This plate holds up to six 156 mm wafers on each face in a plasma furnace and feeds them current. Dimensions in mm from the middle of its lower edge, x along, y up:

- Wafer centres: y 95, x −433 to 437 at 174 pitch, turned 3° clockwise. Press-in pins, along each wafer's own axes from its centre: 8.52 diameter at (−40, −81.4) and (81.4, 40); 6.015 at (−80.15, −40).
- 6 mm tie rods at 174 pitch: y 9, x −523 to 521; y 184, x −521 to 523.
- Contact blocks at both ends: |x| 559 to 599, y 0 to 32, on 8 mm rods at |x| 569 and 589, y 9.
- Opposite-polarity blocks: same x, y 100 to 132; stay 20 away.

Support at least 5 mm along every wafer edge. The ends carry 26 N together. Limit: 0.5 kg. Rods grow 7.6e-6/K. 480 °C, hydrofluoric acid, no metal. Yearly: 6,000.

Heat, acid, current and the ban on metal point to isostatic graphite, ordered at 7.6e-6/K to match the rods. A closed plate 2.5 mm thick would weigh over 0.9 kg, so I cut a 142 mm window behind each wafer, turned with it. That leaves a 7 mm rim under the wafer's edge and brings the plate to 0.39 kg.

The narrowest rail is 21.4 mm high. Each end takes 13 N, shared by two rails: 6.5 × 71 / 191 = 2.4 MPa, far below the graphite's 58 MPa.

The ears match the blocks, 40 × 32 mm, and join the plate through 28 mm radii. The plate's ends stop 28 mm short of the opposite blocks. Pin holes are reamed to 8.5 and 6 mm for a light press; rod holes have 0.4 mm clearance.

I saw slices, grind both faces, then drill, ream and rout on a vacuum table. One thickness and 20 mm window corners suit that.

CAD program (build123d, mm):

```python
"""Low ear plate."""

from math import radians, tan
from build123d import *

PLATE_T = 2.5
BLOCK_L = 40
BLOCK_H = 32
ROD_EDGE, END_ROD_PITCH = 9, 20
PLATE_L, PLATE_H, PLATE_R = 1062, 191, 6
EAR_R = 28
HIGH_EAR = 100
EAR_X = PLATE_L / 2 + EAR_R
BLOCK_X = EAR_X + BLOCK_L / 2
BAYS, BAY_PITCH = 6, 174
TOP_ROD_Y, ROD_STAGGER = 184, 2
FIELD, FIELD_R, FIELD_X, FIELD_Y, TILT = 142, 20, 2, 95, 3  # windows
BODY_HOLE, END_HOLE = 6.4, 8.4  # ISO 273 fine for M6 and M8
WAFER = 156
WAFER_T = 0.2
PIN_HOLE, SMALL_HOLE, PIN_ALONG = 8.5, 6, 40
PIN_D = {PIN_HOLE: PIN_HOLE + 0.02, SMALL_HOLE: SMALL_HOLE + 0.015}  # light press, every pin gauged
PIN_SUNK = 0.1
GROOVE, NECK_W = 1, 0.15
CAP_SLOPE = 45
SEAT = GROOVE - (WAFER_T + PIN_SUNK - NECK_W) / tan(radians(CAP_SLOPE))  # how far a wafer laps the pin holes
FIELDS = [Location((FIELD_X + (k - (BAYS - 1) / 2) * BAY_PITCH, FIELD_Y), -TILT) for k in range(BAYS)]
PIN_OUT, SMALL_OUT = ((WAFER + hole) / 2 - SEAT for hole in PIN_D)
PINS = {hole: [(field * Pos(spot)).position for field in FIELDS for spot in spots]
        for hole, spots in ((PIN_HOLE, [(-PIN_ALONG, -PIN_OUT), (PIN_OUT, PIN_ALONG)]),
                            (SMALL_HOLE, [(-SMALL_OUT, -PIN_ALONG)]))}
BODY_RODS = [((k - BAYS / 2) * BAY_PITCH + shift, y)
             for shift, y in ((-ROD_STAGGER / 2, ROD_EDGE), (ROD_STAGGER / 2, TOP_ROD_Y)) for k in range(BAYS + 1)]
HIGH_ROD_Y = HIGH_EAR + BLOCK_H - ROD_EDGE
high = False

ear_y, rod_y = (HIGH_EAR, HIGH_ROD_Y) if high else (0, ROD_EDGE)
with BuildPart() as part:
    with BuildSketch() as outline:
        Rectangle(PLATE_L, PLATE_H, align=(Align.CENTER, Align.MIN))
        with Locations((0, ear_y)):
            Rectangle(2 * (EAR_X + BLOCK_L), BLOCK_H, align=(Align.CENTER, Align.MIN))
        fillet([v for v in outline.vertices() if abs(v.X) < EAR_X and round(v.Y) not in (0, PLATE_H)], EAR_R)
        fillet([v for v in outline.vertices() if abs(v.X) < EAR_X and round(v.Y) in (0, PLATE_H)], PLATE_R)
        with Locations(FIELDS):
            RectangleRounded(FIELD, FIELD, FIELD_R, mode=Mode.SUBTRACT)
    extrude(amount=PLATE_T / 2, both=True)
    for hole, spots in PINS.items():
        with Locations(spots):
            Hole(hole / 2)
    with Locations(BODY_RODS):
        Hole(BODY_HOLE / 2)
    with Locations((-BLOCK_X, rod_y), (BLOCK_X, rod_y)), GridLocations(END_ROD_PITCH, 0, 2, 1):
        Hole(END_HOLE / 2)

result = part.part
```
